Small brackets join 5 mm steel chassis wires to the parts screwed on them. Each terminal has eight, so we need 1.2 million a year, and I want one design for both uses.

Take the seat, where the screwed part bears, as datum. Six brackets hold a circuit board; there the wire's centre runs 19.4 mm above the seat. Two hold a case part, with the wire's centre 24 mm above it. In both, the wire runs parallel to the seat, and its near side is 9 mm from the axis of an M3 screw that enters through the seat. The screw has at least 3 mm of reach left after the part and washer. There is no access for a nut. The bracket is welded to the wire before plating.

Pressing the power switch puts up to 12 N on one board bracket, at the seat and square to the wire.

The tab is an angle: one leg lies against the wire, the other is the seat. It is stamped from 2 mm DC01 steel in a progressive die, the only sensible way to make over a million.

The upright leg is 26 mm high. That reaches past the wire's centre at both 19.4 and 24 mm, so a single part covers both uses. Its width of 12 mm gives the weld its length.

With no access for a nut, the thread is in the tab. 2 mm of sheet is thin for M3, so the die extrudes a collar 1 mm high and 5 mm across, which makes the thread 3 mm long. It sits 9 mm from the leg's outer face, and the collar starts 2.5 mm clear of the bend.

The switch load bends the leg about its thin side: 12 × 19.4 / (12 × 2² / 6) = 29 MPa, well below the steel's yield of at least 140.

The part in OpenSCAD (millimetres):

```openscad
// Board tab.

$fn = 96;

TAB_T = 2;
TAB_W = 12;
TAB_H = 26;
TAB_L = 15;
TAB_HOLE = 9;
THREAD_D = 3;

eps = 0.01;

// Points of an arc about c, from angle a to angle b
function arc(c, r, a, b) =
    let (n = ceil(abs(b - a) * $fn / 360))
    [for (i = [0:n]) c + r * [cos(a + (b - a) * i / n), sin(a + (b - a) * i / n)]];

// Sheet with an inside radius of one thickness
module sheet() {
    bend = [2 * TAB_T, 2 * TAB_T];
    rotate([90, 0, 0])
        linear_extrude(TAB_W, center = true)
            polygon(concat(
                [[TAB_L, 0], [TAB_L, TAB_T]],
                arc(bend, TAB_T, 270, 180),
                [[TAB_T, TAB_H], [0, TAB_H]],
                arc(bend, 2 * TAB_T, 180, 270)
            ));
}

// Collar extruded from the sheet, for a thread as long as its diameter
difference() {
    union() {
        sheet();
        translate([TAB_HOLE, 0, TAB_T - eps])
            cylinder(d = THREAD_D + TAB_T, h = THREAD_D - TAB_T + eps);
    }
    translate([TAB_HOLE, 0, -eps])
        cylinder(d = THREAD_D, h = THREAD_D + 2 * eps);
}
```
